A shell is wanted for the right rear flank of a mobile robot, over the rear suspension spring. Positions are x outward from the robot's middle, y rearward from the drive axle and z up from the ledge that carries the shell.

What stands under it:
- a spring and its bracket, out to x 225 around y 247, up to z -5
- a rubber stop, 30 mm across, out to x 216 at y 90, z -28

What it meets:
- M5 threads in the ledge at (162, 48) and (162, 212); a wheel guard's 3 mm foot shares the first
- a 25 mm square post at (158, 140), with a tie-down loop welded to it that reaches over the shell to about x 240, from z 6 to 14
- the centre cover's edge at x 141, and the front flank's shell at y 0
- the tyre's inner side at x 230, which at z -50 ends at about y 150 on bumps

The body behind ends at y 298. Keep 3 mm from the spring. No load but its own weight at 3 g. Gloss black, 20 pieces a year.

Two neighbours pull the outline in different directions: the tyre needs it narrow in front, the spring needs it wide behind. The side runs at about x 221 to 224 past the tyre, then flares to 233 between y 150 and 215. There it clears the spring and its bracket by about 3.5 mm. A straight side at 224 would cut into both.

Such a shape, 20 times a year, suits nylon powder printing. PA12 is tough enough for knocks and takes the gloss paint.

The top is 3 mm thick and rests on the ledge. The skirt, 3.3 mm measured level, hangs to z -49. It passes outside the rubber stop and wraps round the rear corner to about y 305, past the body's end.

A slot open toward the centre cover gives the post 4 mm of room, so the shell slides in sideways, 3 mm below the tie-down loop. Two 5.5 mm holes take the screws. Gaps of 0.5 mm separate it from the centre cover and the front shell.

The part in CadQuery (millimetres):

```python
"""Rear wing right. z runs up from the floor, with the ledge at 335; the finished part lies at negative x."""

import math
import cadquery as cq

FRAME_T = 5
FRAME_TOP = 330
SHELF_TOP = FRAME_TOP + FRAME_T
WING_SCREW_X, WING_SCREW_Y, FENDER_SCREW_Y = 162, (-108, 212), (-48, 48)
TUBE = 25
POST_X = 158
POST_Y = (-148, 140)
WALL = 3
WING_X = 141.5
WING_LEVELS = [(286, [(WING_X, -249), (205, -231), (219, -150), (222, 150), (232, 215), (232, 268), (208, 290), (WING_X, 301)]),
               (322, [(WING_X, -245), (211, -231), (224, -150), (224, 150), (233, 215), (233, 270), (209, 293), (WING_X, 305)]),
               (SHELF_TOP + WALL, [(WING_X, -240), (196, -219), (208, -150), (210, 150), (231, 215), (231, 268), (206, 290), (WING_X, 301)])]


def outline(points, z, radius):
    """A closed wire through the corners, rounded at all but the first and last."""
    corners = [cq.Vector(x, y) for x, y in points]
    wire = cq.Workplane("XY", origin=(0, 0, z)).moveTo(*points[0])
    for before, corner, after in zip(corners, corners[1:], corners[2:]):
        a, b = (before - corner).normalized(), (after - corner).normalized()
        reach = radius / math.tan(a.getAngle(b) / 2)
        start, end = corner + a * reach, corner + b * reach
        wire = wire.lineTo(start.x, start.y).tangentArcPoint((end.x, end.y), relative=False)
    return wire.lineTo(*points[-1]).close().val()


def inset(points, by):
    """The corners of a counter-clockwise outline, moved inward."""
    moved = []
    for k, p in enumerate(points):
        a, b = [cq.Vector(u[1] - v[1], v[0] - u[0]).normalized() for u, v in ((points[k - 1], p), (p, points[(k + 1) % len(points)]))]
        step = (a + b) * (by / (1 + a.dot(b)))
        moved.append((p[0] + step.x, p[1] + step.y))
    return moved


def skin(levels, radius):
    """A creased body lofted through plan outlines."""
    sections = [outline(points, z, radius) for z, points in levels]
    return cq.Workplane(obj=cq.Solid.makeLoft(sections, True))


def extend(a, b, x):
    """The point at x on the line through a and b."""
    return (x, a[1] + (x - a[0]) * (b[1] - a[1]) / (b[0] - a[0]))


def wing_shell():
    gap = WALL + 0.3
    open_side = [inset([extend(half[0], half[1], 100), *half[1:-1], extend(half[-1], half[-2], 100)], gap)
                 for _, half in WING_LEVELS]
    heights = (WING_LEVELS[0][0] - 1, WING_LEVELS[1][0], SHELF_TOP)
    room = skin(list(zip(heights, open_side)), 8 - gap)

    # the deck posts pass here
    posts = (
        cq.Workplane("XY", origin=(0, 0, SHELF_TOP))
        .pushPoints([(WING_X, y) for y in POST_Y])
        .box(2 * (POST_X + TUBE / 2 + 4 - WING_X), TUBE + 8, 20)
    )
    screws = (
        cq.Workplane("XY", origin=(0, 0, SHELF_TOP - 1))
        .pushPoints([(WING_SCREW_X, y) for y in WING_SCREW_Y + FENDER_SCREW_Y])
        .circle(5.5 / 2)
        .extrude(10)
    )
    return skin(WING_LEVELS, 8).cut(room).cut(posts).cut(screws)


rear_half = cq.Workplane("XY", origin=(0, 0.25, 260)).box(300, 400, 100, centered=False)

result = wing_shell().intersect(rear_half).mirror("YZ")
```
